- Moving plate of a motor's holding brake: springs push it on a friction lining, a magnet pulls it back 0.12 mm.
- Magnet: poles 16 to 29 and 42 to 54 in diameter. It must overcome 183 N.
- Four springs, 4 across, press on a 48 circle.
- Lining: ring 44 x 36, on the other face.
- Three fixed pins, 4 across, on a 49 circle at 90, 210 and 330 degrees, guide it and take its share of the torque, 1.5 N m. Play there adds to the held shaft's backlash.
- Shaft 14.4 passes through the middle; the housing round it is 62 in bore.
- Two lead posts, 14.6 wide, stand at 0 and 180 degrees, from 23.5 off the axis outward.
- Dry, up to about 120 C. 5,000 a year.

A flat plate that carries flux: blanked from DC01, soft magnetically and cheap to punch. The pin holes are reamed, and both faces ground flat, since 0.12 mm of travel leaves nothing for warp. A thin phosphate coat protects it.

- Thickness 3.3. Beating 183 N takes about 0.36 mWb, which crosses 2π x 14.5 x 3.3 = 300 mm² at the inner pole's edge: 1.2 T.
- Diameter 58, more than the magnet's 54. At 54 only 0.45 mm would remain outside the pin holes; now it is 2.45. The housing still clears it by 2 mm.
- Holes of 4.1 slide freely on the pins and cost 2 x 0.05/24.5 rad, about 0.23 degrees of backlash.
- Two notches, 17.6 wide and down to 23.3 from the axis, pass the lead posts.
- The 16 mm bore clears the shaft by 0.8.

The model, in FreeCAD:

```python
"""Brake armature."""

import math
import FreeCAD as App
import Part
from FreeCAD import Vector

YOKE_BORE = 16
ARMATURE_D = 58
ARMATURE_T = 3.3
ARMATURE_HOLE = 4.1
SPACER_PCD = 49
GUIDE_X = 25.5
WINDOW = (4.4, 17.6)
WINDOW_R = 2.1


def polar(radius, angle):
    return radius * math.cos(math.radians(angle)), radius * math.sin(math.radians(angle))


BRAKE_SCREWS = [polar(SPACER_PCD / 2, a) for a in (90, 210, 330)]
GUIDE_TURNS = (0, 180)


def guide_ways(further=0):
    """The two windows for the lead guides; drawn further outward, they are notches."""
    corner = Vector(GUIDE_X - WINDOW[0] / 2, -WINDOW[1] / 2, 0)
    window = Part.makeBox(WINDOW[0] + further, WINDOW[1], ARMATURE_T, corner)
    uprights = [e for e in window.Edges if e.BoundBox.ZLength > ARMATURE_T / 2]
    window = window.makeFillet(WINDOW_R, uprights)
    return [window.rotated(Vector(0, 0, 0), Vector(0, 0, 1), turn) for turn in GUIDE_TURNS]


def armature_outline():
    outline = Part.makeCylinder(ARMATURE_D / 2, ARMATURE_T)
    outline = outline.cut(guide_ways(WINDOW[0]))
    corners = [
        e for e in outline.Edges
        if e.BoundBox.ZLength > ARMATURE_T / 2
        and abs(math.hypot(e.CenterOfMass.x, e.CenterOfMass.y) - ARMATURE_D / 2) < 0.01
    ]
    return outline.makeFillet(1, corners)


holes = [Part.makeCylinder(YOKE_BORE / 2, ARMATURE_T)]
for x, y in BRAKE_SCREWS:
    holes.append(Part.makeCylinder(ARMATURE_HOLE / 2, ARMATURE_T, Vector(x, y, 0)))

armature = armature_outline().cut(holes)

result = armature
Part.show(result)
```
